- Closes the back of a joint motor, holds the shaft's rear bearing, and carries brake pin and drive board.
- Datum: motor axis and the housing's rear face, z positive outward.
- Housing: Ø82.5 bore; M4 threads on radius 49.5 at 75°, 165°, 255°, 345°; room to Ø107.4.
- Bearing: Ø42 × 7, from z = −4 to 3, with up to 120 N thrust both ways. It may be 0.12 mm narrow. A clamp ring below it has M2 threads on radius 24 at 0°, 120°, 240°, for M2 × 8 screws from above.
- Brake pin's bush: Ø8 × 8, radius 31.5, 180°.
- Board: underside at z = 21, on 16 mm M3 posts on radius 49 at 50°, 143°, 217°, 310°; Ø3 dowels on radius 47 at 100°, 280°.
- Motor leads pass a grommet for a Ø8 hole in a 1.5 mm panel, flange Ø12, at radius 36.5, 118°. Bus wires pass the edge at 0°.
- 12,000 a year.

Bearing seat and housing pilot must share one axis, so I turn both on one 6061-T6 blank, then drill, ream and tap.

The plate is 5 mm thick, which with the 16 mm posts puts the board at its height. A Ø82.46 pilot, 1.5 mm long, centres it in the housing.

The bearing seat is 6.8 mm deep and ends at a 2 mm lip. The 7 mm bearing stands out 0.2 mm, so the clamp ring still grips one that is 0.12 mm narrow. Lip and ring then take the thrust in both directions. Counterbores 2.5 mm deep sink the M2 heads below the surface.

At the brake pin the plate is 6.5 mm thick, and the bush is pressed into a Ø8 hole there. The grommet needs a thinner edge, so a Ø13 pocket from below leaves 1.5 mm. A notch of 6.35 mm radius at 0° gives the bus wires room to bend in.

The model, in CadQuery:

```python
"""Large rear plate. The housing's rear face, z = 0 in the brief, is at z = 8 here; z points outward in both."""

import math
import cadquery as cq

LEAD, BREAK = 0.5, 0.3  # lead-in chamfer, broken edge
SLIP = 0.02
CLEAR = {2: 2.4, 3: 3.4, 4: 4.5, 5: 5.5, 6: 6.6, 8: 8.5}
PIN_BUSH_R = 4
BOARD_DOWEL = (3, 24)
REAR_PILOT = 1.5
NOTCH_R = 6.35
CLAMP_NIP = 0.2
CLAMP_SCREW = 8


def polar(radius, degrees):
    return radius * math.cos(math.radians(degrees)), radius * math.sin(math.radians(degrees))


post_r, posts = 49, (50, 143, 217, 310)

# housing and coupling
m, barrel_top = 4, 8

# frameless motor, shaft, bearings and seals
neck_r = 41.25
bearing_r, bearing_w = 21, 7
rear_bearing_z = 4

# rear plate, brake, encoders and board
rear_t, rear_r, rear_pcr = 5, 53.5, 49.5
lead = (36.5, 118)
grommet_hole, grommet_flange, grommet_panel = 8, 12, 1.5
clamp_pcr = 24
dowel_r, dowels = 47, (100, 280)
pin = (31.5, 180)

deck = barrel_top + rear_t  # top of the rear plate
clamp_bore, clamp_r = bearing_r - 1.5, clamp_pcr + 2.5
clamp_screw_z = rear_bearing_z - 1.5 + CLAMP_SCREW

low, pilot, stop, lip = rear_bearing_z + CLAMP_NIP, barrel_top - REAR_PILOT, rear_bearing_z + bearing_w, clamp_bore
pilot_r = neck_r - SLIP

# (radius, z) corners
profile = [
    (bearing_r, low + LEAD), (bearing_r + LEAD, low),
    (clamp_r - BREAK, low), (clamp_r, low + BREAK),
    (clamp_r, pilot),
    (pilot_r - BREAK, pilot), (pilot_r, pilot + BREAK),
    (pilot_r, barrel_top),
    (rear_r - BREAK, barrel_top), (rear_r, barrel_top + BREAK),
    (rear_r, deck - BREAK), (rear_r - BREAK, deck),
    (lip + BREAK, deck), (lip, deck - BREAK),
    (lip, stop),
    (bearing_r, stop),
]

plate = cq.Workplane("XZ").polyline(profile).close().revolve(360, (0, 0, 0), (0, 1, 0))

plate = (
    plate.faces(">Z").workplane(origin=(0, 0, deck))
    .pushPoints([(rear_r, 0)]).hole(2 * NOTCH_R)  # room for the wires from the side port to bend in
    .polarArray(rear_pcr, 75, 360, 4).hole(CLEAR[m])
    .pushPoints([polar(post_r, a) for a in posts]).hole(3)
    .polarArray(clamp_pcr, pin[1] + 60, 360, 3).cboreHole(CLEAR[2], 4.3, deck - clamp_screw_z)
    .pushPoints([polar(*lead)]).hole(grommet_hole)
    .pushPoints([polar(*pin)]).hole(2 * PIN_BUSH_R)
    .pushPoints([polar(dowel_r, a) for a in dowels]).hole(BOARD_DOWEL[0])
)

grommet_pocket = (
    cq.Workplane("XY", origin=(*polar(*lead), rear_bearing_z))
    .circle((grommet_flange + 1) / 2)
    .extrude(deck - grommet_panel - rear_bearing_z)
)

result = plate.cut(grommet_pocket)
```
